Design a mudguard for the rear wheels of a sidewalk robot, one design for left and right. It must keep spray and grit off the bodywork and the drive.

Measure from the wheel's centre. The tyre has a 165 mm radius and is 96 mm wide. A 5 mm steel stay, which moves with the wheel, has its inboard face 64 mm inboard of the tyre's middle. It has three M4 threads on a 142 mm radius, one at the top and one 24° to each side; its rim ends at 150 mm radius.

Outboard, a body panel that moves up and down past the wheel has its inner face 28 mm from the tyre's middle. A frame rail lies 75 mm inboard. Overhead there is 190 mm at full bump. Expect stones and the odd kick. 60 a year.

The guard follows the tyre's round shoulder, a double curve. At 60 a year that doesn't pay for a mould, so it is printed in PA12 powder, which is tough enough for stones, and painted.

The shell is 3 mm thick. Its crown is at 178 mm radius, which leaves 10 mm over the tread for mud and small stones. Outboard it stops at 25 mm, 3 mm short of the body panel, so the two can pass each other.

On the inboard side the shell turns down into a flat lip from 152 to 132 mm radius. The lip lies against the stay and takes three 4.5 mm holes, clear for M4.

Ahead of and behind the wheel the shell reaches down to 22 mm above the axle, to catch what the tread throws. Front and rear are alike, so the same print fits both sides when turned round.

The model, in OpenSCAD:

```openscad
// Rear fender.

$fn = 96;
eps = 0.01;

clear_4 = 4.5;  // clearance hole for M4
fender_wall = 3;
fender_lip_r = 132;
fender_knee_r = 152;
fender_edge_r = 171;
rear_fender_lip = -67;
rear_fender_edge = 25;
rear_fender_crown = 178;
fender_screw_r = 142;
fender_screw_angles = [-24, 0, 24];

revolve_fn = 240;
spline_steps = 10;  // per span
fillet_steps = 16;

function xy(p) = [p[0], p[1]];
function unit(v) = v / norm(v);
function reversed(list) = [for (i = [len(list) - 1 : -1 : 0]) list[i]];

// The arc that rounds corner c between its neighbours a and b.
function rounded(a, c, b, r) =
    let (
        u = unit(a - c),
        v = unit(b - c),
        half = acos(u * v) / 2,
        centre = c + unit(u + v) * r / sin(half),
        from = c + u * r / tan(half) - centre,
        to = c + v * r / tan(half) - centre,
        sweep = 180 - 2 * half
    )
    [for (k = [0 : fillet_steps])
        let (t = k / fillet_steps)
        centre + (from * sin((1 - t) * sweep) + to * sin(t * sweep)) / sin(sweep)];

// A polygon; a corner's third value is its radius.
module outline(corners) {
    n = len(corners);
    polygon([
        for (i = [0 : n - 1])
            let (c = corners[i])
            each len(c) > 2
                ? rounded(xy(corners[(i + n - 1) % n]), xy(c), xy(corners[(i + 1) % n]), c[2])
                : [c]
    ]);
}

// The inner points of the path that runs gap to the left of this one.
function beside(path, gap) =
    let (normals = [for (i = [0 : len(path) - 2])
        let (d = unit(path[i + 1] - path[i])) [-d[1], d[0]]])
    [for (i = [1 : len(path) - 2])
        let (m = normals[i - 1], n = normals[i])
        path[i] + (m + n) * gap / (1 + m * n)];

// Velocities at the knots of a cubic spline with continuous curvature:
// h are the spans, s their mean velocities; each knot's velocity is q - p * the next one's.
function velocities(h, s, last, p, q, i = 1) =
    i == len(h) ? [q - p * last, last] :
    let (
        d = 2 * (h[i - 1] + h[i]) - h[i] * p,
        rhs = 3 * (h[i] * s[i - 1] + h[i - 1] * s[i]),
        rest = velocities(h, s, last, h[i - 1] / d, (rhs - h[i] * q) / d, i + 1)
    )
    concat([q - p * rest[0]], rest);

function size(v) = abs(v[0]) + abs(v[1]);
function total(list, i = 0) = i == len(list) ? 0 : list[i] + total(list, i + 1);

// A smooth curve through the points, spaced by chord length.
// The parabola through the first three points sets the speed at both ends.
function spline(points, start, end) =
    let (
        n = len(points) - 1,
        h = [for (i = [0 : n - 1]) norm(points[i + 1] - points[i])],
        s = [for (i = [0 : n - 1]) (points[i + 1] - points[i]) / h[i]],
        bend = (s[1] - s[0]) / (h[0] + h[1]),
        first = start * size(s[0] - bend * h[0]) / size(start),
        last = end * size(s[0] + bend * (2 * total(h) - h[0])) / size(end),
        m = velocities(h, s, last, 0, first)
    )
    concat(
        [for (i = [0 : n - 1], k = [0 : spline_steps - 1])
            let (t = k / spline_steps, w = 1 - t)
            points[i] * w * w * (1 + 2 * t) + points[i + 1] * t * t * (3 - 2 * t)
                + (m[i] * w - m[i + 1] * t) * h[i] * t * w],
        [points[n]]
    );

lip = rear_fender_lip;
edge = rear_fender_edge;
crown = rear_fender_crown;
trim = [[-70, 190], [-70, 70], [-44, 72, 6], [-31, 22, 10], [19, 22, 10], [28, 85], [28, 190]];

wall = fender_wall;
knee = fender_knee_r;
outside = [[lip, knee], [lip + 10, crown - 11], [lip + 32, crown - 2], [-5, crown], [edge, fender_edge_r]];
inside = concat([[lip + wall, knee]], beside(outside, -wall), [[edge, fender_edge_r - wall]]);

// Points are [x, radius].
section = concat(
    spline(outside, [0, 1], [2, -1]),
    reversed(spline(inside, [0, 1], [2, -1])),
    [[lip + wall, fender_lip_r], [lip, fender_lip_r]]
);

module shell() {
    difference() {
        intersection() {
            rotate([90, 0, 90])
                rotate_extrude(angle = 180, $fn = revolve_fn)
                    polygon([for (p = section) [p[1], p[0]]]);
            rotate([90, 0, 0])
                linear_extrude(4 * crown, center = true)
                    outline(trim);
        }
        for (a = fender_screw_angles)
            rotate([a, 0, 0])
                translate([lip - eps, 0, fender_screw_r])
                    rotate([0, 90, 0])
                        cylinder(d = clear_4, h = wall + 2 * eps);
    }
}

shell();
```
